An encoder sits on the end of a motor shaft and has bearings of its own. Its body must be kept from turning, yet be free to follow the shaft. Origin on the axis, in the plane of the housing's bosses; z rearward, y up; mm.

- Housing: four M3 threads at (±33, ±10), boss faces at z = 0.
- Encoder body: 50 diameter, from z = −3 rearward. Two flat pads, 12 wide and 8 high, face up and down at y = ±26, each with an M3 thread at z = 12.
- Anything that crosses in front of the encoder has z = −6 to −3, round a 14 diameter shaft.
- Movement: 0.05 run-out in any direction across, 0.3 along the axis from heat.
- About the axis: as stiff as possible, since any twist is a position error.
- About 116 °C; 3,000 a year.

Three soft directions and one stiff one suggest a cross-shaped coupling of thin strip. It is laser cut from 0.3 mm hard stainless spring steel, and four legs are bent out of the sheet, with inside radii of 1.2 mm, four times the thickness.

Two legs stand on the housing's bosses and bend sideways. Two hold the encoder's pads and bend up and down. The flat ring that joins them, 42 mm outside and 28 mm inside, flexes along the axis. It lies 1 mm from the housing and 1.7 mm from the encoder, more than the 0.3 mm of movement.

Twist about the axis passes through both pairs of legs in turn, and loads them edgewise. The holding legs are the softer strips: they are 12 mm wide, like the pads, and free for 13 mm between ring and pad. The standing legs are short and wide, 5 by 29 mm, with two screws in each foot, so that they add as little twist as possible. All legs pass the encoder's body with 1 mm to spare. The screw holes are 3.4 mm.

CAD program (CadQuery, mm):

```python
"""Encoder tether. Here z = 0 is the front face of its ring, 5 mm in front of the plane of the housing's bosses."""

from math import hypot
import cadquery as cq

CLEARANCE = {3: 3.4, 4: 4.5, 5: 5.5}
FLANGE_T = 14
HOUSING_L = 324
REAR_AT = FLANGE_T + HOUSING_L
TETHER_BOSS_X = 33
TETHER_BOSS_Y = 10
TETHER_BOSS_TOP = 12
TETHER_AT, TETHER_T, TETHER_OD, TETHER_ID, TETHER_LEG_W, TETHER_BEND_R = 345, 0.3, 42, 28, 12, 1.2
TETHER_LEG_R, TETHER_END = 26, 4.5
ENCODER_AT = 347
ENCODER_PAD_Z = 15
TETHER_FEET = [(sx * TETHER_BOSS_X, sy * TETHER_BOSS_Y) for sx in (1, -1) for sy in (1, -1)]
TETHER_FOOT_W = 2 * (TETHER_BOSS_Y + TETHER_END)
TETHER_FOOT_Z, TETHER_SCREW_Z = REAR_AT + TETHER_BOSS_TOP - TETHER_AT, ENCODER_AT + ENCODER_PAD_Z - TETHER_AT


def tether_ring(across, up):
    """The flat ring of the tether, with two arms that reach so far across and two so far up and down."""
    return (
        cq.Workplane("XY")
        .circle(TETHER_OD / 2)
        .extrude(TETHER_T)
        .union(cq.Workplane("XY").rect(2 * across, TETHER_FOOT_W).extrude(TETHER_T))
        .union(cq.Workplane("XY").rect(TETHER_LEG_W, 2 * up).extrude(TETHER_T))
        .edges("|Z")
        .filter(lambda e: abs(hypot(e.Center().x, e.Center().y) - TETHER_OD / 2) < 0.1)
        .fillet(2)
        .cut(cq.Workplane("XY").circle(TETHER_ID / 2).extrude(TETHER_T))
    )


def make_encoder_tether():
    """A cross coupling of spring strip. Two legs stand on the housing and give sideways, two hold the encoder and give up and down,
    and the ring gives along the axis. The standing legs are short and wide, with two screws in each foot, so that the encoder is held stiffly about the axis."""
    t, inner, outer, r = TETHER_T, TETHER_BEND_R, TETHER_BEND_R + TETHER_T, TETHER_LEG_R
    root, foot, toe, top = r - inner, TETHER_FOOT_Z, TETHER_BOSS_X + TETHER_END, TETHER_SCREW_Z + TETHER_END
    standing = (
        cq.Workplane("XZ")
        .moveTo(root - 1, 0)
        .lineTo(root, 0)
        .tangentArcPoint((r + t, outer), relative=False)
        .lineTo(r + t, foot - inner)
        .tangentArcPoint((r + outer, foot), relative=False)
        .lineTo(toe, foot)
        .lineTo(toe, foot + t)
        .lineTo(r + outer, foot + t)
        .tangentArcPoint((r, foot - inner), relative=False)
        .lineTo(r, outer)
        .tangentArcPoint((root, t), relative=False)
        .lineTo(root - 1, t)
        .close()
        .extrude(TETHER_FOOT_W / 2, both=True)
    )
    holding = (
        cq.Workplane("YZ")
        .moveTo(root - 1, 0)
        .lineTo(root, 0)
        .tangentArcPoint((r + t, outer), relative=False)
        .lineTo(r + t, top)
        .lineTo(r, top)
        .lineTo(r, outer)
        .tangentArcPoint((root, t), relative=False)
        .lineTo(root - 1, t)
        .close()
        .extrude(TETHER_LEG_W / 2, both=True)
    )
    tether = tether_ring(root, root)
    for leg in (standing, holding):
        tether = tether.union(leg).union(leg.rotate((0, 0, 0), (0, 0, 1), 180))

    foot_holes = cq.Workplane("XY", origin=(0, 0, foot + t)).pushPoints(TETHER_FEET).circle(CLEARANCE[3] / 2).extrude(-2 * t)
    pad_holes = cq.Workplane("XZ", origin=(0, 0, TETHER_SCREW_Z)).circle(CLEARANCE[3] / 2).extrude(r + 2 * t, both=True)
    return tether.cut(foot_holes).cut(pad_holes)


result = make_encoder_tether()
```
